- Moves water in a pool robot: two pumps in the robot and one in its skimmer, 90,000 pieces a year.
- Datum: the motor shaft's shoulder, z 0, with z along the outflow.
- Shaft end: 6 mm, with one flat (5.5 mm across it), 14 mm long, tapped M3 in its end.
- Duct bore: 57 mm in the robot; 56.7 mm at its narrowest beside the blades in the skimmer. The blades should run between z 6 and 17.
- Nearest fixed grille: z 32.5, in the skimmer.
- Duty: 2,550 rpm at 0.06 N m in the robot, 500 rpm in the skimmer; always one way.
- Water with fine grit and chlorine. The piece must come off for service.

An axial impeller suits a large flow at little pressure. At 55 mm across it leaves 0.8 to 1 mm at the tips.

The pitch is 42 mm. At 42.5 turns a second through an annulus of 2,240 mm², that would move 4 L/s without slip; about half is expected in use.

Four blades sweep 66° each, so 24° stays open between them. No blade covers the next, and a two-part mould forms them without slides. They are 2.4 mm thick at the hub and 1.4 mm at the tip, measured along the axis. Glass-filled PP stays stiff there and absorbs almost no water.

The hub is 13 mm across and 20 mm long. Its bore has a flat to take the torque. An M3 screw clamps a 3 mm web against the shaft's end, with its head sunk in the nose.

CAD program (CadQuery, mm):

```python
"""Impeller. z = 0 sits on the shaft's shoulder. Turning anticlockwise, it throws the water along +z."""

import math
import cadquery as cq

DRAFT = 0.6
SEAT_LAND = 5  # of a moulded seat is left without draft
PUMP_END_L = 14
PUMP_END_D = 6
PUMP_FLAT = 5.5
IMPELLER_D, IMPELLER_HUB, IMPELLER_H, IMPELLER_WEB = 55, 13, 20, 3
BLADES, BLADE_PITCH, BLADE_SWEEP, BLADE_Z, BLADE_ROOT, BLADE_TIP = 4, 42, 66, 8, 2.4, 1.4


def slope(degrees):
    return math.tan(math.radians(degrees))


def polar(r, degrees):
    return r * math.cos(math.radians(degrees)), r * math.sin(math.radians(degrees))


def turned(*profile):
    """Points (r, z), revolved about Z."""
    return cq.Workplane("XZ").polyline(profile).close().revolve(360, (0, 0, 0), (0, 1, 0))


def shaft_socket(d, flat, z0, z1):
    """The moulded seat of a shaft's end with a flat toward +x: a lead-in, draft, and a straight land at its floor."""
    land = z1 - SEAT_LAND
    grow = (land - z0) * slope(DRAFT)
    r, x = (d + 0.05) / 2, (flat + 0.05) - (d + 0.05) / 2
    bore = turned((0, z0), (r + grow, z0), (r, land), (r, z1), (0, z1))
    flatted = (
        cq.Workplane("XZ")
        .polyline([(-d, z0), (x + grow, z0), (x, land), (x, z1), (-d, z1)])
        .close()
        .extrude(d, both=True)
    )
    lead_in = turned((0, z0), ((d + 1) / 2, z0), ((d + 1) / 2 - 0.6, z0 + 0.6), (0, z0 + 0.6))
    return bore.intersect(flatted).union(lead_in)


def blade_section(angle):
    z, r0, r1 = BLADE_Z + BLADE_PITCH * angle / 360, IMPELLER_HUB / 2 - 1, IMPELLER_D / 2
    corners = ((r0, -BLADE_ROOT / 2), (r1, -BLADE_TIP / 2), (r1, BLADE_TIP / 2), (r0, BLADE_ROOT / 2))
    return cq.Wire.makePolygon([cq.Vector(*polar(r, -angle), z + h) for r, h in corners], close=True)


blade = cq.Workplane(obj=cq.Solid.makeLoft([blade_section(BLADE_SWEEP * k / 5) for k in range(6)]))

impeller = turned(
    (0, 0),
    (IMPELLER_HUB / 2 - 0.15, 0),
    (IMPELLER_HUB / 2, BLADE_Z + BLADE_ROOT / 2),
    (IMPELLER_HUB / 2, BLADE_Z + 6.5),
    (IMPELLER_HUB / 2 - 0.1, IMPELLER_H - 2),
    (IMPELLER_HUB / 2 - 1.5, IMPELLER_H),
    (0, IMPELLER_H),
)
for k in range(BLADES):
    impeller = impeller.union(blade.rotate((0, 0, 0), (0, 0, 1), 360 / BLADES * k))

impeller = impeller.cut(shaft_socket(PUMP_END_D, PUMP_FLAT, 0, PUMP_END_L))

web_top = PUMP_END_L + IMPELLER_WEB
screw_hole = turned(
    (0, PUMP_END_L),
    (3.3 / 2, PUMP_END_L),
    (3.3 / 2, web_top),
    (6.4 / 2, web_top),
    (6.4 / 2 + 5 * slope(2), web_top + 5),
    (0, web_top + 5),
)
impeller = impeller.cut(screw_hole)

result = impeller
```
